This is the face side of a waitress robot's head: a light shell with a smooth, friendly shape and the front half of two round ears.

Use the head's centre as datum. A matching back half joins on the upright plane through it, and the seam will be filled and painted. Inside, both halves are bonded to a rib 10 wide, which lies across the seam from jaw to jaw over the crown, and to a collar of 84.5 in the head's own neck. The face is a separate dark visor, 198 wide and 124 high with bowed sides, centred 2 below the datum. Its inside is curved to a radius of about 128, and it is taped on from the front. Behind it sit two lamps, 42 across and centred 48 to each side, and a camera 18 deep; all three come out with the visor.

Below, the head plugs into the torso's neck, which inside is 94 mm wide and 92 from front to back, and has its rim 123 below the datum. Keep within 340 over the ears and 150 above the datum. It bears only its own weight and handling. We need 200 a year.

The shell is vacuum formed from ABS to a wall of 3 mm, since a simple tool is enough for 200 a year, then trimmed and painted. Split at the centre plane, the face and both half ears draw straight forward.

The visor fixes the face's curve, so the crown has a radius of 128. Below the centre it runs through arcs of 136 and 124 into the chin, all tangent, so no line shows in the paint. The ears are domes of radius 60 that reach 153 to each side, blended into the head with a radius of 14.

Behind the visor I rout a window with the same outline, 8 mm smaller all round: 182 by 108. The 8 mm border is the seat for the tape, and the lamps and the camera pass through the window with the visor.

The neck ends in a spigot of 90.8 mm that enters the torso by 20 mm, with at least 0.6 mm of play all round below its root. There a blend of radius 2 leads into the chin, and leaves under 0.2 mm to the neck's rim at the front, so the head may seat on that edge.

The model, in build123d:

```python
"""Head front."""

import functools
import math
from build123d import *

SIDES = (1, -1)
FRONT = -1
WALL = 3
TRIM = 0.09  # each trimmed edge stands back so far for its cement line
HEAD_Z = 1372
CROWN_R, CHEEK_R, CHEEK_ANGLE, CHIN_R = 128, 136, 35, 124
EAR_R, EAR_TIP_X, EAR_Z, EAR_BLEND = 60, 153, 10, 14
SPIGOT_D, SPIGOT_Z, SPIGOT_BLEND = 90.8, 1229, 2  # the head's own neck, inside the torso's
VISOR_W = 198
VISOR_H = 124
VISOR_Z = -2
VISOR_CORNER = 22
VISOR_BOW = (6, 8)
VISOR_LAP = 8


def trim(at, toward):
    """Keeps what lies on that side of the point."""
    split(bisect_by=Plane(at, z_dir=toward).offset(TRIM), keep=Keep.TOP)


def head_profile(inset, blend=False):
    """Half the head's section, from the crown down to the spigot."""
    bend = math.radians(CHEEK_ANGLE)
    cheek_centre = Vector(CROWN_R - CHEEK_R, 0)
    chin_centre = cheek_centre + Vector(math.cos(bend), -math.sin(bend)) * (CHEEK_R - CHIN_R)
    neck_r, bottom = SPIGOT_D / 2 - inset, SPIGOT_Z - HEAD_Z - 12 - inset
    chin_angle = math.degrees(math.acos((neck_r - chin_centre.X) / (CHIN_R - inset)))
    root = chin_centre.Y - (CHIN_R - inset) * math.sin(math.radians(chin_angle))
    with BuildSketch() as profile:
        with BuildLine():
            CenterArc((0, 0), CROWN_R - inset, 90, -90)
            CenterArc(cheek_centre, CHEEK_R - inset, 0, -CHEEK_ANGLE)
            CenterArc(chin_centre, CHIN_R - inset, -CHEEK_ANGLE, CHEEK_ANGLE - chin_angle)
            Polyline((neck_r, root), (neck_r, bottom), (0, bottom), (0, CROWN_R - inset))
        make_face()
        if blend:
            fillet(profile.vertices().sort_by_distance((neck_r, root))[0], SPIGOT_BLEND + inset)
    return profile.sketch


@functools.cache
def head_body(inset=0, ears=True):
    """The head with its ears and its spigot, about its centre; with an inset, the room that far inside it."""
    with BuildPart() as head:
        with BuildSketch(Plane.XZ):
            add(head_profile(inset, blend=ears))
        revolve(axis=Axis.Z)
    with BuildPart() as whole:
        add(head.part, rotation=(0, 0, 135))
        if ears:
            with Locations(*[(side * (EAR_TIP_X - EAR_R), 0, EAR_Z) for side in SIDES]):
                Sphere(EAR_R - inset, rotation=(0, 90, 0))
            creases = [edge for edge in whole.edges() if all(100 < abs((edge @ t).X) < CROWN_R and abs((edge @ t).Y) < EAR_R for t in (0, 0.3, 0.5, 1))]
            fillet(creases, EAR_BLEND + inset)
    return whole.part


def head_half(side):
    with BuildPart() as half:
        add(head_body())
        add(head_body(WALL), mode=Mode.SUBTRACT)
        split(bisect_by=Plane.XY.offset(SPIGOT_Z - HEAD_Z), keep=Keep.TOP)
        trim((0, 0, 0), (0, side, 0))
    return half.part


def visor_outline(inset=0):
    """The visor from the front: four bowed sides with round corners."""
    w, h = VISOR_W / 2 - inset, VISOR_H / 2 - inset
    x, z = w - VISOR_BOW[1], h - VISOR_BOW[0]
    with BuildSketch() as outline:
        with BuildLine():
            for side in SIDES:
                ThreePointArc((-x, VISOR_Z + side * z), (0, VISOR_Z + side * h), (x, VISOR_Z + side * z))
                ThreePointArc((side * x, VISOR_Z - z), (side * w, VISOR_Z), (side * x, VISOR_Z + z))
        make_face()
        fillet(outline.vertices(), VISOR_CORNER - inset)
    return outline.sketch


with BuildPart() as head:
    add(head_half(FRONT))
    with BuildSketch(Plane.XZ):
        add(visor_outline(VISOR_LAP))
    extrude(amount=EAR_TIP_X, mode=Mode.SUBTRACT)

result = head.part
```
